Wheel centre for a small maze robot, two per robot, 800 a year. It joins a silicone tyre to a gearmotor's shaft.

Measure from the gearbox's face, outward. The shaft is 3 mm across and ends at 11.5 mm. From 2.5 mm to its end it has a flat, 2.5 mm over the flat. Screw heads on the motor mount reach 3.6 mm, so start the hub at 4.5 mm; it may extend to 29 mm.

The tyre is 20 mm wide and 33 mm across, with a moulded bore of 24.4 mm, to be stretched by 0.6 mm. It is pushed on from the gearbox side and must not wander sideways. It has a 2 mm hole for a hex key, 3.5 mm from its inner edge.

The wheel carries 1.7 N, and a jammed motor gives 0.15 N m. A teacher must be able to take the complete wheel off and put it back in the same place.

The bore and the tyre's seat must run true to each other, so both are turned in one chucking, from 6061-T6 bar. Aluminium also holds a small thread that will be loosened many times.

The seat is 25 mm across and 20 mm wide, between two 1 mm flanges of 27 mm diameter. The inner flange has a 0.7 mm chamfer, because the tyre goes on over it.

The 3 mm H7 bore is 7 mm deep and then steps down to 2.5 mm. The shaft's end stops on that step, which sets the hub 4.5 mm from the gearbox each time.

An M3 set screw, 4.5 mm from the inner face, bears on the shaft's flat. It has 3.5 mm of thread in a 10 mm boss. A 3.4 mm hole through the rim lets it in, in line with the tyre's key hole.

A pocket 17 mm deep takes out weight and leaves a 1.5 mm rim and a 5 mm web. Six 4 mm holes go through the web.

The part in CadQuery (millimetres):

```python
"""Hub. z runs outward from its inner face, which is 4.5 mm from the gearbox's face; HUB_X and MOTOR_X place these two faces from the robot's middle."""

import cadquery as cq

M3 = 3
M3_LOOSE = 3.4
TYRE_W = 20
HUB_X, HUB_D, HUB_FLANGE_W, HUB_CHAMFER = 52, 27, 1, 0.3
HUB_W = TYRE_W + 2 * HUB_FLANGE_W
HUB_BORE, HUB_PILOT_D = 3, 2.5  # H7, for the gearmotor's 3 mm D shaft
HUB_HOLES, HUB_HOLE_D, HUB_PCD = 6, 4, 16
HUB_SEAT_D = 25
HUB_POCKET_D, HUB_BOSS_D, HUB_POCKET_DEPTH, SET_SCREW_Z = 22, 10, 17, 4.5
HUB_LEAD_IN = 0.7
MOTOR_X = 47.5
SHAFT_L = 11.5
HUB_BORE_L = MOTOR_X + SHAFT_L - HUB_X  # the shaft's end stops on a step in the hub

hub = (
    cq.Workplane("XY")
    .circle(HUB_D / 2)
    .extrude(HUB_W)
    .faces("<Z")
    .edges()
    .chamfer(HUB_LEAD_IN)
    .faces(">Z")
    .edges()
    .chamfer(HUB_CHAMFER)
)

# Bore, with a step for the shaft's end, and a countersink at each mouth
bore, pilot, mouth = HUB_BORE / 2, HUB_PILOT_D / 2, HUB_BORE / 2 + HUB_CHAMFER
hub = hub.cut(
    cq.Workplane("XZ")
    .polyline(
        [
            (0, 0),
            (mouth, 0),
            (bore, HUB_CHAMFER),
            (bore, HUB_BORE_L),
            (pilot, HUB_BORE_L),
            (pilot, HUB_W - mouth + pilot),
            (mouth, HUB_W),
            (0, HUB_W),
        ]
    )
    .close()
    .revolve(360, (0, 0, 0), (0, 1, 0))
)

# Seat of the tyre, between two flanges
hub = hub.cut(
    cq.Workplane("XY", origin=(0, 0, HUB_FLANGE_W))
    .circle(HUB_D)
    .circle(HUB_SEAT_D / 2)
    .extrude(TYRE_W)
)
hub = hub.cut(
    cq.Workplane("XY")
    .circle(HUB_POCKET_D / 2)
    .circle(HUB_BOSS_D / 2)
    .extrude(HUB_POCKET_DEPTH)
)
hub = hub.cut(
    cq.Workplane("XY")
    .polarArray(HUB_PCD / 2, 180 / HUB_HOLES, 360, HUB_HOLES)
    .circle(HUB_HOLE_D / 2)
    .extrude(HUB_W)
)

# M3 thread in the boss, and the key's way through the rim
hub = hub.cut(
    cq.Workplane("YZ", origin=(0, 0, SET_SCREW_Z))
    .circle(M3 / 2)
    .extrude(HUB_PCD / 2)
)
hub = hub.cut(
    cq.Workplane("YZ", origin=(HUB_PCD / 2, 0, SET_SCREW_Z))
    .circle(M3_LOOSE / 2)
    .extrude(HUB_D / 2)
)

result = hub
```
